- Covers the strip of a machine base just behind its column. It must go in and out with the column standing.
- Datum: column axis; x sideways, y rearward.
- Column: 200 mm (x) × 150 mm (y), corner radius 18 mm.
- Base side walls at x = ±345 mm. The front cover ends 1 mm short of y = 0; the rear hatch starts at y = 188 mm.
- Supports, all 4 mm below deck level: x = 325 to 345 and 190 to 210 on both sides, and a cross ledge from y = 177 to 197 that the hatch shares.
- M4 threads in them at (±335, 40), (±335, 150), (±200, 103) and (±110, 181).
- The top is flush with the deck; nobody may trip on a head.
- A foot: 1,000 N. 120 a year.

Ending the cover on the column's centre line lets it slide in from behind, so it has half the column's outline cut from its front edge, 1.5 mm clear all round. It measures 688 × 185 mm, which leaves 1 mm to the walls and to each joint line.

The supports set 4 mm of thickness. Beside the column the cover overhangs by 88 mm. There 1,000 N at 44 mm bends about 125 mm of width: 44,000 / 333 = 132 MPa, under S235's 235. Behind the column it rests on ledges on three sides; a foot there is to be tested.

Eight countersunk M4 holes keep the heads flush. The two at y = 181 are tight: the cover has only 9 mm of the shared ledge, and the countersink stops 0.5 mm from the cover's edge. Moving them forward would thin the ledge beside its threads instead.

The piece is laser cut, drilled, countersunk and powder coated.

CAD program (CadQuery, mm):

```python
"""Middle deck."""

import cadquery as cq

CLEAR = {2.5: 2.9, 3: 3.4, 4: 4.5, 5: 5.5, 6: 6.6, 8: 9, 10: 11, 12: 13.5}  # ISO 273 medium
SUNK_HEAD = 2.24  # ISO 10642 head over thread diameter
BASE_W = 700
WALL_T = 5
DECK_T = 4
INNER_W = BASE_W - 2 * WALL_T
LEDGE = 20
COLUMN = (200, 150)
COLUMN_R = 18
HATCH_Y, DECK_GAP = 187, 1
DECK_SCREWS = {"front": (-560, -300, -40), "middle": (40, 150), "rear": (240, 620)}
COLUMN_SCREWS = ((110, 181), (200, 103))  # four of each, round the column


def column(grow):
    return (
        cq.Workplane("XY")
        .rect(COLUMN[0] + 2 * grow, COLUMN[1] + 2 * grow)
        .extrude(DECK_T)
        .edges("|Z")
        .fillet(COLUMN_R + grow)
    )


LEDGE_X = INNER_W / 2 - LEDGE / 2

name = "middle"
y0 = 0
y1 = HATCH_Y

deck_screws = [(side * LEDGE_X, y) for side in (-1, 1) for y in DECK_SCREWS[name]]
deck_screws += [(side * x, y) for side in (-1, 1) for x, y in COLUMN_SCREWS]

cover = (
    cq.Workplane("XY")
    .center(0, (y0 + y1) / 2)
    .rect(INNER_W - 2 * DECK_GAP, y1 - y0 - 2 * DECK_GAP)
    .extrude(DECK_T)
    .cut(column(1.5))
)

# Clearance holes with a 90 degree countersink for ISO 10642
cover = (
    cover.faces(">Z")
    .workplane(origin=(0, 0, DECK_T))
    .pushPoints(deck_screws)
    .cskHole(CLEAR[4], SUNK_HEAD * 4, 90)
)

result = cover
```
